Growers fill this drone's 10-litre tank with pesticide through an opening of at least 60 mm, and close it by hand. You are designing the threaded neck. The datum is the flat top of the tank's spout, height upward.

The tank is polyethylene with a 2.6 mm wall and has a 72 mm hole. The spout is 96 mm wide with edges rounded by 7 mm. Neck and tank must become one leak-free piece that nobody can unscrew.

The cap has an 80 x 3 mm inside thread from 5 to 23 mm when it is shut. It carries a soft sponge ring, 3 mm thick, from 68 to 81.8 mm across, which should be squeezed to 2 mm with its upper face at 29 mm. A gloved hand must manage that. Pressure is negligible, as the tank is vented. 300 a year.

To become one piece with a polyethylene tank, the neck has to be polyethylene as well, and spin-welding needs a round part. I turn it from thick HDPE tube; 300 a year does not call for a mould.

A flange 82 mm across and 2.5 mm thick just covers the flat of the spout and gives a weld face 5 mm wide. Below it a spigot reaches through the 2.6 mm wall and centres the neck while it spins. The spigot is 71.6 mm across, 0.2 mm clear all round. At 72 mm, the same as the hole, it would have no play and could jam or melt at its side before the flange is down.

The bore is 68 mm right through. The neck is 27 mm high, which leaves the sponge its 2 mm under the shut cap. The top is a flat rim only 3 mm wide, so a hand can press it into the sponge.

The 80 x 3 mm thread begins 8.5 mm up, above a 6 mm relief where the tool runs out. About 14 mm engages the cap, more than four turns. The top of the thread tapers so that the cap starts easily.

CAD program (build123d, mm):

```python
"""Filler neck."""

from build123d import *

TANK_WALL = 2.6
SPOUT_TOP = 379
FILLER_D = 80
FILLER_PITCH = 3
FILLER_TOP = 406
FILLER_HOLE = 68
FILLER_RIM = 3
THREAD_RELIEF, NECK_FLANGE, NECK_SPIGOT = 6, 2.5, 2
SPIGOT_PLAY = 0.2  # a side, so that the spigot spins freely in the tank's hole


def outline(corners, plane=Plane.XY):
    """A sketch through corners (u, v) or (u, v, radius)."""
    points = [c[:2] for c in corners]
    clockwise = sum((b[0] - a[0]) * (b[1] + a[1]) for a, b in zip(points, points[1:] + points[:1])) > 0
    with BuildSketch(plane) as sketch:
        Polygon(*(points[::-1] if clockwise else points), align=None)
        for u, v, radius in (c for c in corners if len(c) == 3):
            fillet(sketch.vertices().sort_by_distance((u, v, 0))[0], radius)
    return sketch.sketch


def turn(corners, mode=Mode.ADD):
    """Revolves a half section (r, z) about z."""
    revolve(outline(corners, Plane.XZ), Axis.Z, mode=mode)


def neck_outside(d, pitch, bore, rim, length):
    """A spin-welded neck from its mouth to its flange: sealing rim, thread, relief, flange. z = 0 lies on the tank."""
    root, relief = d / 2 - 0.7 * pitch, NECK_FLANGE + THREAD_RELIEF
    return [(bore / 2 + rim, length), (bore / 2 + rim + 0.5, length - 1), (root, length - 1), (d / 2, length - 1 - 0.7 * pitch), (d / 2, relief), (root, relief), (root, NECK_FLANGE), (d / 2 + 1, NECK_FLANGE), (d / 2 + 1, 0)]


d = FILLER_D
pitch = FILLER_PITCH
bore = FILLER_HOLE
rim = FILLER_RIM
length = FILLER_TOP - SPOUT_TOP

r = bore / 2
with BuildPart() as fitting:
    spigot = r + NECK_SPIGOT - SPIGOT_PLAY
    turn([(r, length), *neck_outside(d, pitch, bore, rim, length), (spigot, 0), (spigot, -TANK_WALL), (r, -TANK_WALL)])

result = fitting.part
```
